A robot's two drive wheels share an axle in a housing that swivels endlessly. This is its upper half; a cap closes it at axle height.

Datum: the axle's centre, under the swivel axis.

- Swivel bearing: a PA6 bore, 12.5 to 23 mm up, 6.1 mm at its mouth and tapering to 5.9. A steel ring, 6 x 12 x 0.5 mm, lies below it.
- A 3 mm drive shaft passes through the swivel. Its gear, 8.6 mm across the teeth and 5.2 mm at its upper end, ends 10.15 mm up and must catch the housing after a drop of 0.45 mm.
- Axle: 2.5 mm, free to be carried 4.8 to 6.2 mm to each side. Wheels: 20 x 4 mm, 8.65 mm to each side.
- Cap: two 2.2 mm screws, 12 mm fore and aft, in 5 mm sockets, 1 mm deep.
- Well: 39.5 mm across.
- Load: 12 N down, 10 N sideways at the floor.
- 200,000 a year.

The housing turns on its neck whenever the robot is blocked, so the material must slide well on PA6 and steel. Acetal does, with a little grease.

The neck is 5.9 mm across at its root and 10.6 mm long, and tapers with its bearing. It is bored to 3.2 mm for the shaft. Ten newtons at the floor, 22 mm below the root, bend it by 220 N mm: over 18 mm³ that is 12 MPa. The flat top runs on the steel ring.

The cup is 37.8 mm across, about 1 mm clear of the well, with 1.4 mm walls. Its roof's underside is 10.6 mm up, which gives the 0.45 mm over the gear and 0.6 mm over the tyres.

Two cheeks, about 1.2 mm thick, stand between gear and wheels and hold half bearings of 2.7 mm. Splitting at axle height means the axle is simply laid in, and the mould needs no side cores. The screw bosses reach 1 mm past the split, so they also locate the cap.

CAD program (CadQuery, mm):

```python
"""Turret, the housing's upper half. The origin is on the floor under the swivel axis, 10 mm below the axle's centre; z points up."""

import math
import cadquery as cq

DRAFT = 1
FINE = 0.6  # draft of ribs, bosses and bores
PLAY = 0.2  # running fit in a moulded bore
SMALL_PILOT = 1.75
SMALL_BOSS = 4.8
SEAT = 2.5
JOURNAL = 3
TURRET_R = 18.9
WHEEL_D = 20
TRACK = 17.3
AXLE_Z = WHEEL_D / 2
TURRET_TOP, TURRET_WALL = 22, 1.4
CHEEK_X = 4.8, 6  # the walls that carry the axle
TURRET_SCREWS = (0, -12), (0, 12)
NECK_D = 5.9
NECK_TOP = 32.6


def turned(points):
    """A body of revolution about z through (radius, height) points."""
    return cq.Workplane("XZ").polyline(points).close().revolve(360, (0, 0), (0, 1))


def boss(places, d, z0, z1, draft=FINE, flare=0):
    """Round posts, d across at z0, that narrow toward z1; flare is a 45 degree chamfer at z0."""
    r, tip = d / 2, d / 2 - abs(z1 - z0) * math.tan(math.radians(draft))
    foot = [(r + flare, z0), (r, z0 + math.copysign(flare, z1 - z0))] if flare else [(r, z0)]
    post = turned([(0, z0), *foot, (tip, z1), (0, z1)]).val()
    return cq.Workplane("XY").pushPoints(places).eachpoint(lambda loc: post.moved(loc))


def pilots(places, d, z0, z1):
    """Cored holes for tapping screws: a little over d at the mouth, and tapered."""
    return boss(places, d + 0.06, z0, z1, FINE, 0.3)


ORIGIN = [(0, 0)]


def turret_drum(end, inset=0):
    """From the axle's height up to end."""
    floor, rim = end - inset, TURRET_R - inset
    corner = rim - (floor - AXLE_Z) * math.tan(math.radians(DRAFT)), floor
    return turned([(0, AXLE_Z), (rim, AXLE_Z), corner, (0, floor)])


def turret_half(end):
    """A cup with two cheeks that hold half bearings."""
    cheek_x = sum(CHEEK_X) / 2
    cheeks = (
        cq.Workplane("YX", origin=(0, 0, end))
        .pushPoints([(0, -cheek_x), (0, cheek_x)])
        .rect(3 * TURRET_R, CHEEK_X[1] - CHEEK_X[0] + 0.15)
        .extrude(end - AXLE_Z, taper=FINE)
    )
    axle = (
        cq.Workplane("YZ", origin=(0, 0, AXLE_Z))
        .circle((SEAT + PLAY) / 2)
        .extrude(TRACK / 2, both=True)
    )
    return (
        turret_drum(end)
        .faces(">Z")
        .edges()
        .fillet(1.2)
        .cut(turret_drum(end, TURRET_WALL).cut(cheeks))
        .cut(axle)
    )


def make_turret():
    roof = TURRET_TOP - TURRET_WALL
    return (
        turret_half(TURRET_TOP)
        .union(boss(TURRET_SCREWS, SMALL_BOSS + 0.2, roof, AXLE_Z - 1))  # they reach into the cap and locate it
        .union(boss(ORIGIN, NECK_D, TURRET_TOP, NECK_TOP))
        .faces(">Z")
        .edges()
        .chamfer(0.3)
        .cut(boss(ORIGIN, JOURNAL + PLAY, roof, NECK_TOP, draft=0, flare=0.3))
        .cut(pilots(TURRET_SCREWS, SMALL_PILOT, AXLE_Z - 1, roof))
    )


result = make_turret()
```
